Nine coils of 0.71 mm wire, wound in place, need a core in the 48 V motor of a press unit, round a six-pole magnet rotor 18.6 mm across and 26 mm long that turns at up to 6,000 rpm. The core sits in a 39 mm bore of the motor case, 23.5 mm deep to its step, and the next 2.5 mm must centre an end shield of the same bore. Three M2.5 screws, 120° apart on a 36 mm circle, run past it from case to shield; the motor gives 0.468 N m at its 9 A peak, and the yearly need is 300.

At 6,000 rpm six poles reverse the flux at 6,000/60 x 3 = 300 Hz, which would heat solid iron by eddy currents. The core is therefore a bonded stack of 0.35 mm M270-35A sheets, cut by laser, which needs no stamping die. It is 26 mm long, like the magnets.

Each of the nine teeth is 3.8 mm wide, with a shoe toward the rotor and 2 mm between shoes for the wire to pass. The three screws run in 2.9 mm notches behind teeth. Half a tooth's flux, or 1.9 mm worth of iron, has to turn past each side of a notch. With a sharp tooth root only 1.3 mm would be left there; fillets of R1.5 bring it to 1.9 mm.

The slots are insulated with epoxy before winding. Outside and bore are then ground true to each other, to 38.96 and 19.4 mm, because the outside centres the shield and the air gap is only 0.4 mm.

The model, in build123d:

```python
"""Stator core. Nine teeth with shoes; the shield's screws pass in notches behind three of them."""

import math
from build123d import *

REAR = (0, 1, 0)
GLUED = 0.04
CLEAR = {2.5: 2.9, 3: 3.4, 4: 4.5, 5: 5.5, 8: 9}
SHIELD_PCD = 36
SLOTS = 9
STATOR_D = 39
STATOR_BORE = 19.4
STATOR_L = 26
FIRST_TOOTH = 45
TOOTH_W = 3.8
SHOE_R = 10.3
YOKE_R = 16
SLOT_MOUTH = 2
SHOE_TIP_R = 0.3
TOOTH_ROOT_R = 1.5  # leads the flux past the notches for the shield's screws


def across(y=0):
    """The plane across the axis at y, with x to the right and its own y upward."""
    return Plane.XZ.offset(-y)


def on_circle(d, angles):
    return [(d / 2 * math.cos(math.radians(a)), d / 2 * math.sin(math.radians(a))) for a in angles]


SHIELD_SCREWS = on_circle(SHIELD_PCD, range(FIRST_TOOTH, 360, 120))
stock = 0

between = FIRST_TOOTH + 180 / SLOTS
with BuildPart() as core:
    with BuildSketch(across()) as sheet:
        Circle((STATOR_D - GLUED) / 2 + stock)
        RegularPolygon(YOKE_R, SLOTS, major_radius=False, rotation=between, mode=Mode.SUBTRACT)
        RegularPolygon(SHOE_R, SLOTS, major_radius=False, rotation=between)
        with PolarLocations(SHOE_R - 1, SLOTS, FIRST_TOOTH):
            Rectangle(YOKE_R - SHOE_R + 2, TOOTH_W, align=(Align.MIN, Align.CENTER))
        fillet([v for v in sheet.vertices(Select.LAST) if math.hypot(v.X, v.Y) > YOKE_R], TOOTH_ROOT_R)
        with PolarLocations(SHOE_R, SLOTS, between):
            Rectangle(2 * SLOT_MOUTH, SLOT_MOUTH, mode=Mode.SUBTRACT)
        fillet([v for v in sheet.vertices(Select.LAST) if math.hypot(v.X, v.Y) > SHOE_R], SHOE_TIP_R)
        Circle(STATOR_BORE / 2 - stock, mode=Mode.SUBTRACT)
        with PolarLocations(STATOR_D / 2, len(SHIELD_SCREWS), FIRST_TOOTH):
            SlotCenterToCenter(STATOR_D - SHIELD_PCD, CLEAR[2.5], mode=Mode.SUBTRACT)
    extrude(amount=STATOR_L, dir=REAR)

result = core.part
```
